This rail, one of a pair, forms the outer stage of a telescopic mast that slides 800 mm in a fixed column. Plastic rollers of 65.6 mm guide it sideways with 0.2 mm of play at each flank; steel rollers, 40 mm across and 21 mm wide, press on its floor. The column's highest roller sits 295 mm above the mouth, and when raised, the rail's lower end is level with that mouth, with 1160 mm free above. The column's wall is 48 mm from the running floor. On the rail's back, centred 30 and 390 mm above its lower end, sit roller forks with four M6 threads on a 34 mm square. The worse-loaded rail bends with 1.7 kNm in an emergency stop, flank tips outermost. Forty are needed each year.

The rollers want a floor between two parallel flanks, which is a channel. UPN 80 in S355 is close, but its flanges taper. I saw it to length and mill the inside to 66 mm between the flanks, which gives the rollers their 0.2 mm each side, and to 5 mm under the floor.

The flanks stay 7 mm thick except over their last 10 mm, where the rolled taper lies outside the cut and thins them to about 6 mm at the rounded tips; the program draws them straight. The section stays 45 mm deep, so their tips clear the column's wall by 8 mm. With the thinner tips, the section modulus there is about 6100 mm³: 1.7 kNm gives 280 MPa. That is high but under the 355 MPa yield, and it rules out plain mild steel.

Length follows from the guiding: 800 + 295 mm, plus 15 mm so that the top roller never leaves the floor, makes 1110. The eight fork holes are 6.6 mm. On their 34 mm square, low screw heads stay just outside the steel roller's 21 mm lane.

The part in CadQuery (millimetres):

```python
"""Outer track."""

import cadquery as cq

BOTH = (-1, 1)
CLEAR = {3: 3.4, 4: 4.5, 5: 5.5, 6: 6.6, 8: 9, 10: 11, 12: 13.5}  # ISO 273 clearance holes
PAD_PITCH = 34
TRACK_W, TRACK_D, TRACK_L = 80, 45, 1110  # UPN 80
TRACK_IN, TRACK_T = 66, 5  # between its flanges and under its floor, both milled
STAGE_FORKS = (30, 390)


def corners(width, height):
    return [(a * width / 2, b * height / 2) for a in BOTH for b in BOTH]


def channel_section(width, depth, wall, inside):
    a, b = width / 2, inside / 2
    points = [(-a, 0), (a, 0), (a, depth), (b, depth), (b, wall), (-b, wall), (-b, depth), (-a, depth)]
    return cq.Workplane("XY").polyline(points).close()


def track_body():
    return (
        channel_section(TRACK_W, TRACK_D, TRACK_T, TRACK_IN)
        .extrude(TRACK_L)
        .copyWorkplane(cq.Workplane("XZ"))
        .pushPoints([(a, h + b) for h in STAGE_FORKS for a, b in corners(PAD_PITCH, PAD_PITCH)])
        .hole(CLEAR[6])
    )


result = track_body()
```
